This part takes the slow turn from a reducer's eight drive pins and passes it to the output bracket, inside a miniature robot joint. We build 1,000 a year. Measure z from the output face, inward.

Its neighbours:
- Bracket plate, z = 0 to 1: centre hole 5.5 mm, and eight 1.9 mm holes on a 10.2 mm circle, countersunk to 2.1 mm in front. Nothing may stand out past z = 0.
- Drive pins on the same circle: 1.16 mm nose to z = 1.2, then a 1.403 mm shank that runs on to z = 8.7.
- Bearing inner race: bore 12.6 mm, z = 1 to 4, to be held 0.002 to 0.012 mm tight.
- Shaft bearing: 4 mm outside, z = 0.1 to 2.1. A 2.1 mm shaft passes behind it.
- The reducer starts at z = 4.4.

Peak torque is 0.8 N m. A pin sees up to 45 N at 1.2 mm, or 34 N at 3.4 mm, beyond z = 4.4. Pin position decides the joint's backlash.

Pins, bracket and two bearings all meet here, so everything is cut in one piece of 42CrMo4. It is tough enough to hold pressed pins and still ductile enough to rivet. It is turned, its bosses are milled, and both bearing seats are ground.

The race sits on a 12.61 mm seat against a 0.4 mm flange. Pin holes are reamed from that seat within a 0.01 mm zone, because their error goes straight into backlash. Each hole steps from 1.4 to 1.15 mm at z = 1.2, which stops the pin. The shank has 3.2 mm of grip to carry its bending load.

The bracket's holes lie round the pins, where no screw fits, so eight 1.8 mm bosses round the pin noses pass through the bracket and are riveted into its countersinks, flush with z = 0. The shaft bearing rests on a shoulder with a 3.4 mm opening, clear of the shaft.

The model, in FreeCAD:

```python
"""Carrier."""

import FreeCAD as App
import Part
from FreeCAD import Vector

PRESS = 0.01  # inner race and the drive pins' noses, which are all stopped both ways too
RING_PRESS = 0.005
SLIP = 0.1
LEAD = 0.1  # lead-in chamfer on thin walls
NOSE_BEARING = (1.5, 4, 2)  # 681XZZ
PLATE_T = 1
HUB_D, BOSS_HEAD_D = 5.5, 2.1
BOSS_D, BOSS_HOLE_D = 1.8, 1.9  # the play lets all eight enter the bracket together
BOSS_TAIL, BOSS_SWELL_L = 0.1, 0.5  # riveting spreads the tail into the countersink, and swells the boss under it
PINS, PIN_CIRCLE, PIN_NOSE_D = 8, 10.2, 1.15
PIN_D = 1.4
PIN_NOSE_L = 1.2
CARRIER_D, CARRIER_T, FLANGE_D, FLANGE_T = 12.6, 3.4, 13.8, 0.4
LIP_BORE = 3.4  # shoulder behind the nose bearing
NOSE_AT = LEAD
GEAR_AT = PLATE_T + CARRIER_T
FLANGE_AT = GEAR_AT - FLANGE_T
NOSE_SEAT_D = NOSE_BEARING[1] - RING_PRESS


def half_section(*corners):
    """Half the section of a turned piece, from corners (diameter, z) or (diameter, z, chamfer)."""
    spots = [Vector(c[0] / 2, 0, c[1]) for c in corners]
    outline = []
    for k, (corner, spot) in enumerate(zip(corners, spots)):
        if len(corner) == 3:
            outline += [spot + (near - spot).normalize() * corner[2] for near in (spots[k - 1], spots[(k + 1) % len(spots)])]
        else:
            outline.append(spot)
    return Part.Face(Part.makePolygon(outline + [outline[0]]))


riveted = True

origin, axis = Vector(0, 0, 0), Vector(0, 0, 1)
back, floor, seat = GEAR_AT, NOSE_AT + NOSE_BEARING[2], CARRIER_D + PRESS
head = ((0, 0), (BOSS_HEAD_D, 0), (BOSS_HOLE_D, (BOSS_HEAD_D - BOSS_HOLE_D) / 2), (BOSS_D, BOSS_SWELL_L), (BOSS_D, PLATE_T))
tail = ((0, -BOSS_TAIL), (BOSS_D, -BOSS_TAIL, LEAD), (BOSS_D, PLATE_T))
boss = half_section(*(head if riveted else tail), (0, PLATE_T)).revolve(origin, axis, 360)
boss.translate(Vector(PIN_CIRCLE / 2, 0, 0))
carrier = half_section((NOSE_SEAT_D, 0, LEAD), (HUB_D - SLIP, 0, LEAD), (HUB_D - SLIP, PLATE_T), (seat, PLATE_T, LEAD), (seat, FLANGE_AT),
                       (FLANGE_D, FLANGE_AT), (FLANGE_D, back), (LIP_BORE, back), (LIP_BORE, floor), (NOSE_SEAT_D, floor)).revolve(origin, axis, 360)

# Bosses round the pins key the bracket, and are riveted over it
hole = Part.makeCylinder(PIN_NOSE_D / 2, back + 2, Vector(PIN_CIRCLE / 2, 0, -1))
hole = hole.fuse(Part.makeCylinder(PIN_D / 2, back - PIN_NOSE_L, Vector(PIN_CIRCLE / 2, 0, PIN_NOSE_L)))
angles = [k * 360 / PINS for k in range(PINS)]
carrier = carrier.multiFuse([boss.rotated(origin, axis, a) for a in angles]).removeSplitter()
for a in angles:
    carrier = carrier.cut(hole.rotated(origin, axis, a))

result = carrier.removeSplitter()
Part.show(result)
```
